- Two of these rivets hold a stop plate to the back of a server rail, for good.
- Grip: two steel sheets of 1.2 mm, with 4.1 mm holes.
- The rail's inner face is a sliding path: nothing may stand out of it. The rail's hole can be countersunk there.
- Outside, there is room for a head up to 12 mm across and 2 mm high.
- The rivets stand 16 mm apart along the rail. The plate takes 250 N along the rail, 9 mm to the side of their line.
- Dry indoor air.
- 400,000 a year.

Each rivet takes half the push, 125 N, and the offset adds 250 x 9 / 16 = 141 N across it. Together that is 188 N, or 15 MPa in a 4 mm shank. Strength is no issue, so the shape follows from the sliding path and from setting.

The inner end is set into a 90 degree countersink as a cone, 5.7 mm across and 0.85 mm high, and finishes flush with the rail's face. That leaves 0.35 mm of straight shank in the 1.2 mm sheet. The outer head is 10 mm across and 1.4 mm high, and spreads the clamping over the plate. It has a 3 mm dimple.

Soft C10C wire suits both the cold heading and the later setting. The blank is zinc plated before it is set.

The part in CadQuery (millimetres):

```python
"""Plate rivet."""

import cadquery as cq

T = 1.2
RIVET_D = 4
RIVET_SINK = 5.7  # keeps the set end out of the sliding path
SINK_H = (RIVET_SINK - RIVET_D) / 2
FLUSH_TAIL = [(RIVET_D / 2, SINK_H), (RIVET_SINK / 2, 0), (0, 0)]
HEAD_D, PLATE_HEAD_TOP, DIMPLE_D, DIMPLE_H = 10, 2 * T + 1.4, 3, 0.7
PLATE_HEAD = [(0, PLATE_HEAD_TOP - DIMPLE_H), (DIMPLE_D / 2, PLATE_HEAD_TOP), (HEAD_D / 2, PLATE_HEAD_TOP), (HEAD_D / 2, 2 * T), (RIVET_D / 2, 2 * T)]

profile = PLATE_HEAD + FLUSH_TAIL

result = (
    cq.Workplane("XZ")
    .polyline(profile)
    .close()
    .revolve(360, (0, 0, 0), (0, 1, 0))
    .faces(">Z")
    .edges(cq.selectors.RadiusNthSelector(-1))
    .fillet(1)
)
```
